When a safe's electronics fail, a key has to push its blocking plunger down. This part sits on the tail of the key lock and does the pushing.

Seen from the front of the door, with the lock's axis as datum: the plunger's axis is upright, 24 mm to the left. Its flat disc head, 20 mm across, has its top 10.5 mm below the datum, and must be pressed down 5 mm, to 15.5 mm, where it bottoms and so stops the key. The plunger's axis lies 7.5 mm behind the shoulder of the lock's tail.

The tail is 7 mm square with 1 mm corner radii, 1.8 mm long, with an M4 thread in its end. At rest its sides stand upright and level. The key turns it anticlockwise, by 90 degrees at most. At rest the part must leave the plunger free. The plunger's spring pushes back with 0.7 N. Dry rooms, 20,000 a year.

Once the plunger bottoms, the lever bears the hand on the key, not only the 0.7 N spring. A hard turn of 2 N m bends the arm beside the hole, where it is 15.4 mm wide and 2 mm thick, with at most 2000 / (2 x 15.4² / 6) = 25 MPa. DC01 yields at 140 MPa or more, so a flat lever is enough. It is blanked from 2 mm DC01 in a compound die and zinc-plated. At 2 mm it is slightly thicker than the tail is long, so a washer and screw clamp it tight.

The arm is 22 mm long with a tip of 4 mm radius. To press the head to 15.5 mm below the axis, it has to point 31.5 degrees below level on the left. The square hole, 7.1 mm, is set at 45 degrees to the arm, so at rest the arm points up and to the left, and the key turns 76.5 degrees. Had it rested straight up, it would need 121.5 degrees, more than the lock has.

The tip meets the head only in the last 14 degrees, and is clear of it otherwise. The hub's 8.5 mm radius leaves almost 4 mm of steel outside the hole's corners.

The part in FreeCAD (millimetres):

```python
"""Cam, seen from the front with the lock's axis as origin and the lock's shoulder at z = 0. Its arm is drawn along +x; at rest it is turned anticlockwise by CAM_REST."""

from math import acos, cos, sin

import FreeCAD as App
import Part
from FreeCAD import Vector

LOCK_SQUARE = 7
CAM_T, CAM_R, CAM_TIP, CAM_REST = 2, 22, 4, 135


def lever(hub, tip, length):
    """Outline round two circles, at the origin and along x."""
    turn = acos((hub - tip) / length)
    c, s = cos(turn), sin(turn)
    hub_low, hub_high = Vector(hub * c, -hub * s, 0), Vector(hub * c, hub * s, 0)
    tip_low, tip_high = Vector(length + tip * c, -tip * s, 0), Vector(length + tip * c, tip * s, 0)
    return Part.Wire([
        Part.LineSegment(hub_low, tip_low).toShape(),
        Part.Arc(tip_low, Vector(length + tip, 0, 0), tip_high).toShape(),
        Part.LineSegment(tip_high, hub_high).toShape(),
        Part.Arc(hub_high, Vector(-hub, 0, 0), hub_low).toShape(),
    ])


# turned back by CAM_REST, so that its sides stand upright and level when the cam is at rest
side = LOCK_SQUARE + 0.1
square = Part.makeBox(side, side, CAM_T, Vector(-side / 2, -side / 2, -CAM_T))
square = square.makeFillet(1, [e for e in square.Edges if e.BoundBox.ZLength > CAM_T / 2])
square.rotate(Vector(0, 0, 0), Vector(0, 0, 1), -CAM_REST)

cam = Part.Face(lever(8.5, CAM_TIP, CAM_R)).extrude(Vector(0, 0, -CAM_T)).cut(square)

result = cam
Part.show(result)
```
